Contacts ride up a ledge in a vibrating bowl with their upright tails against the wall. Keep the tails there from the wiper to the exit channel. A contact is 10 mm wide and 28 mm long; foot and tail are 1.2 mm thick.

Datum: the bowl's axis, in the ledge's plane, travel anticlockwise. The wall's face is at 120 mm radius. The wiper leaves the wall at 0° and runs inwards, 52° off the travel direction; its first 5 mm are cut away for the tail. Its underside is 1.8 mm above the ledge.

The ledge ends at 45°, and the channel goes straight on. Its walls are 120.4 and 88.9 mm from the axis. The next tail guide starts 17 mm along, with a lead-in at 116.4 mm that narrows to 118.4 mm. Everything shakes together. 40 a year.

The rail can touch neither the wall side, where tails pass, nor the ledge, where feet pass. So it hangs between its ends, welded to the wiper and to the channel's inner wall. It is laser-cut from 3 mm stainless 304 and lined with the bowl.

Its outer edge leaves 4.3 mm at the wiper, as a mouth. From there it closes in one arc, to 2.8 mm halfway and 2.2 mm at the ledge's end, where it reaches 117.8 mm radius. A straight 10 mm tail against the curved wall needs 1.3 mm.

The rail sits 1.8 mm above the ledge, level with the wiper's underside. One foot passes with 0.6 mm to spare, and two stacked ones don't. The lining must stay thin here.

The band meets the wiper over 1.8 mm, between its rounded corners, and widens to 8 mm at the ledge's end. It goes 16 mm past the ledge, then an arm crosses over the feet and stops 0.3 mm short of the inner wall for the weld. The next guide's lead-in starts 1.4 mm further back, so a tail can't catch on it.

The model, in CadQuery:

```python
"""Tail rail. Its underside is on z = 0, which lies 1.8 mm above the ledge's plane."""

import math
import cadquery as cq


def span(middle, width):
    return middle - width / 2, middle + width / 2


def polar(radius, angle, centre=(0, 0)):
    return centre[0] + radius * math.cos(math.radians(angle)), centre[1] + radius * math.sin(math.radians(angle))


SHEET = 1.5
CARRIER_L = 28
CARRIER_T = 1.2
PAD_IN = 4
WELD_Y = -200
ESCAPE_STROKE = 20
CARRIER_Y = WELD_Y + PAD_IN - CARRIER_L / 2
TAIL_Y, TRACK_Y = CARRIER_Y - (CARRIER_L - CARRIER_T) / 2, CARRIER_Y + ESCAPE_STROKE
TAIL_SLOT, GROOVE_W = 2, CARRIER_L + 3.5  # a slot guides each carrier by its tail; the foot runs free in a groove that is wider than its diagonal
TAIL_WAY = span(TAIL_Y + ESCAPE_STROKE, TAIL_SLOT)
GROOVE_Y = TAIL_WAY[0] + GROOVE_W / 2
WALL_R = 120
BOWL_Y = TRACK_Y + WALL_R - CARRIER_L / 2
RAMP_ARC = 90
WIPER_NOTCH = (5, 9.5)
WIPER_ANGLE = 52
TAIL_RAIL_W = 8
TAIL_RAIL_T = 3
TAIL_RAIL_OUT = 16
TAIL_RAIL_R = WALL_R - 2.2
OUTLET_YS = span(GROOVE_Y, GROOVE_W + 2 * SHEET)
OUTLET_COVER_YS = (TAIL_WAY[1], OUTLET_YS[1] - SHEET)

end, inner = RAMP_ARC / 2, TAIL_RAIL_R - TAIL_RAIL_W
nose, heel = (polar(WIPER_NOTCH[0] + along, 90 + WIPER_ANGLE, (WALL_R, 0)) for along in (0.5, TAIL_RAIL_W))
flange = BOWL_Y - OUTLET_COVER_YS[1] + 0.3


def past_end(radius, along):
    return polar(along, end + 90, polar(radius, end))


rail = (
    cq.Workplane("XY")
    .moveTo(*past_end(TAIL_RAIL_R, TAIL_RAIL_OUT))
    .lineTo(*polar(TAIL_RAIL_R, end))
    .tangentArcPoint(nose, relative=False)
    .lineTo(*heel)
    .moveTo(*past_end(TAIL_RAIL_R, TAIL_RAIL_OUT))
    .lineTo(*past_end(flange, TAIL_RAIL_OUT))
    .lineTo(*past_end(flange, TAIL_RAIL_OUT - TAIL_RAIL_W))
    .lineTo(*past_end(inner, TAIL_RAIL_OUT - TAIL_RAIL_W))
    .lineTo(*polar(inner, end))
    .tangentArcPoint(heel, relative=False)
    .wire()
    .extrude(TAIL_RAIL_T)
)
rail = rail.edges("|Z").sort(lambda e: e.Center().y)[:2].fillet(0.3)

result = rail
```
